This part joins the robot's column to the two upright cheeks on which the torso leans; its sides hang outside them.

Datum: the column's axis, x to the robot's left, y to the back. Below is a flange, 180 × 140 mm, with M8 threads at x ±78, y ±45 and an opening of 114 × 104 mm. Above stand the cheeks, 10 mm thick and 88 mm long, centred on x ±54.5. Each has M6 threads in its foot at y −32, 0 and 32, and 4.02 mm locating holes at y −16 and 16. Use our usual pins: in front a round one, 4 × 16 mm, and behind a diamond pin with a 5 mm shank, 6 mm long.

Two cable bundles, 6 mm thick, rise near x −35, between y −10 and 15. The left cheek passes up to 229 N m of leaning torque. The cheeks' bores must line up. 40 a year.

The leaning torque tries to lift one end of the left cheek. Taken about the foot's edge, 229 N m puts 2.2 kN on the furthest M6, which is easy for the screw; what counts is a stiff, flat seat. I take 12 mm plate in 6061 with the flange's outline, 180 × 140. It is laser-cut, and the small holes are drilled afterwards.

The six M6 screws come from below. Their heads partly lie over the flange's rim, so they are countersunk flush. The four M8 holes are plain 9 mm, screwed from above.

The pins line up the cheeks. The round ones get reamed 3.99 through holes. The diamond pins get blind 4.99 seats, 6.5 deep, so they sit flush and the cheek shuts them in. Their slim heads forgive a small error in the holes' distance.

An opening of 44 × 90, to the right of the middle, lets the cables through and stays clear of the screw heads.

The part in FreeCAD (millimetres):

```python
"""Waist plate. Its z counts from the floor: the flange's top is at 850."""

import FreeCAD as App
import Part
from FreeCAD import Vector

HEAD_PLATE, HEAD_BOLTS = (180, 140, 12), (78, 45)
WAIST_PLATE_Z = (850, 862)
CHEEK_X, CHEEK_BOLTS_Y = (49.5, 59.5), (-32, 0, 32)
DOWEL_TIGHT = 3.99
DIAMOND_SEAT = 4.99
DIAMOND_SEAT_L = 6.5
CHEEK_DOWEL_Y = 16
METRIC = {2: (0.4, 2.4, 3.8, 1.5), 3: (0.5, 3.4, 5.5, 2.5), 4: (0.7, 4.5, 7, 3), 5: (0.8, 5.5, 8.5, 4), 6: (1, 6.6, 10, 5), 8: (1.25, 9, 13, 6), 10: (1.5, 11, 16, 8)}
CLEAR = {size: row[1] for size, row in METRIC.items()}
Z = Vector(0, 0, 1)


def corners(u, v, centre=(0, 0)):
    return [(centre[0] + a * u, centre[1] + b * v) for a, b in ((1, 1), (-1, 1), (-1, -1), (1, -1))]


def pair(u, *levels):
    return [(side * u, v) for v in levels for side in (1, -1)]


def rounded(width, height, radius, start, end, at=(0, 0)):
    box = Part.makeBox(width, height, end - start, Vector(at[0] - width / 2, at[1] - height / 2, start))
    upright = [e for e in box.Edges if e.BoundBox.ZLength > (end - start) / 2]
    return box.makeFillet(radius, upright)


def bore(diameter, start, end, at):
    return [Part.makeCylinder(diameter / 2, abs(end - start), Vector(x, y, min(start, end))) for x, y in at]


def countersink(size, start, end, at):
    """Holes for ISO 10642 screws."""
    head = 2.24 * size
    section = Part.makePolygon([
        Vector(0, 0, start),
        Vector(head / 2, 0, start),
        Vector(CLEAR[size] / 2, 0, start + (head - CLEAR[size]) / 2),
        Vector(CLEAR[size] / 2, 0, end),
        Vector(0, 0, end),
        Vector(0, 0, start),
    ])
    screw = Part.Face(section).revolve(Vector(0, 0, 0), Z, 360)
    return [screw.translated(Vector(x, y, 0)) for x, y in at]


CHEEK_BOLTS = pair(sum(CHEEK_X) / 2, *CHEEK_BOLTS_Y)
CHEEK_DOWELS = pair(sum(CHEEK_X) / 2, -CHEEK_DOWEL_Y, CHEEK_DOWEL_Y)


def front_and_back(at):
    return [p for p in at if p[1] < 0], [p for p in at if p[1] > 0]


def pin_seats(face, far, at):
    """A through hole for each round dowel in front, and a blind seat for each diamond pin behind."""
    front, back = front_and_back(at)
    return bore(DOWEL_TIGHT, face, far, front) + bore(DIAMOND_SEAT, face, face - DIAMOND_SEAT_L, back)


plate = rounded(*HEAD_PLATE, *WAIST_PLATE_Z)
cuts = [rounded(44, 90, 12, *WAIST_PLATE_Z, at=(-22, 0))]
cuts += bore(CLEAR[8], *WAIST_PLATE_Z, corners(*HEAD_BOLTS))
cuts += countersink(6, *WAIST_PLATE_Z, CHEEK_BOLTS)
cuts += pin_seats(*WAIST_PLATE_Z[::-1], CHEEK_DOWELS)

result = plate.cut(cuts)
Part.show(result)
```
